All day long a thumb presses the plunger of a laboratory pipette, with up to 35 N, and this piece is what it presses. It is fitted last, by hand, to the end of a Ø10 mm plastic stem whose flat end face is a ring from Ø6.5 to Ø9.2, and it must stay on without turning loose; at full travel the handle's top is 9 mm below the stem's end, and the two may not touch. Expect 4 to 40 °C, wiping with 70% ethanol, and 20,000 pieces a year.

The stem's end should carry the thumb's force, not the grip on its side. The socket is therefore blind, 6.2 mm deep, and its floor lands on the stem's end ring. That ring has about 33 mm², so 35 N gives 1.1 MPa. With a 1.8 mm top the button is 8 mm high, and its rim stays about 3 mm above the handle at full travel.

Ten ribs inside the socket stand at Ø9.9, a press of 0.1 mm on the stem. Between them the socket is 0.1 mm clear a side, so only the ribs touch. Each comes to a 90° point and is 0.3 to 0.4 mm wide at the root, so that its tip crushes. Ribs 1.5 mm wide and hollowed to the stem's curve would hardly crush, and the 1.3 mm wall round the socket would stretch instead. With about a quarter of the press taken up by the stem, that would be 0.075 mm on Ø10.2, or 0.7%, and about 15 MPa that the ASA has to bear all the time. Wiping with ethanol can crack ASA held in tension like that, and a cracked socket lets go of the stem. The points take up about 0.06 mm of the press, which leaves flats 0.06 mm wide and 5 mm long, up to the bevel at the stem's end. All ten have 3 mm² and crush at about 100 MPa, twice the yield stress of ASA, so they push outwards with 300 N. In the wall's section of 7 mm² that makes 300/2π/7, or about 7 MPa, and a stretch of about 0.3%. That is about half as much, and the stress eases as the tips creep. At a friction of 0.2 the new button still holds on with 60 N. The ribs start 0.8 mm in, which lets the stem find the socket first.

I injection mould it in ASA. A ring-shaped hollow separates the socket from the skirt; without it the wall would be over 4 mm thick and would sink. All hollows open downwards, so a plain two-plate mould makes it. Outside are ten facets, 18.5 mm across flats.

CAD program (CadQuery, mm):

```python
"""Button."""

from math import radians, tan
import cadquery as cq

LENGTH = 250
DRAFT = 0.52  # degrees, on long cores
SLOPE = tan(radians(DRAFT))
FIT = 0.1  # a side, where they only locate
TIGHT = 0.1  # on the diameter, where they are pressed together
ROOT = 0.4  # radius in moulded inside corners
BUTTON_Z = 242
BUTTON_R, BUTTON_FACETS, BUTTON_EDGE, STEM_D = 9.7, 10, 0.7, 10
BUTTON_SEAT, BUTTON_HOLLOW, CRUSH_RIBS, CRUSH_W = 6.2, (6.4, 7.7), 10, 0.6

(boss, skirt), bore = BUTTON_HOLLOW, STEM_D / 2 + FIT

button = (
    cq.Workplane("XY")
    .polygon(BUTTON_FACETS, 2 * BUTTON_R)
    .extrude(LENGTH - BUTTON_Z, taper=1)
    .rotate((0, 0, 0), (0, 0, 1), 90)
    .faces(">Z")
    .edges()
    .fillet(BUTTON_EDGE)
)

hollow = (
    cq.Workplane("XZ")
    .polyline([(boss, 0), (skirt, 0), (skirt - 0.15, BUTTON_SEAT), (boss + 0.15, BUTTON_SEAT)])
    .close()
    .revolve(360, (0, 0), (0, 1))
    .edges(">Z")
    .fillet(ROOT)
)
socket = cq.Solid.makeCone(bore + BUTTON_SEAT * SLOPE, bore, BUTTON_SEAT)

# ribs that grip the stem: square bars sunk in the wall, CRUSH_W across corners, whose inner corners crush
ribs = (
    cq.Workplane("XY", origin=(0, 0, 0.8))
    .polarArray((STEM_D - TIGHT + CRUSH_W) / 2, 0, 360, CRUSH_RIBS)
    .polygon(4, CRUSH_W)
    .extrude(BUTTON_SEAT - 0.8)
)

result = button.cut(hollow).cut(socket).union(ribs)
```
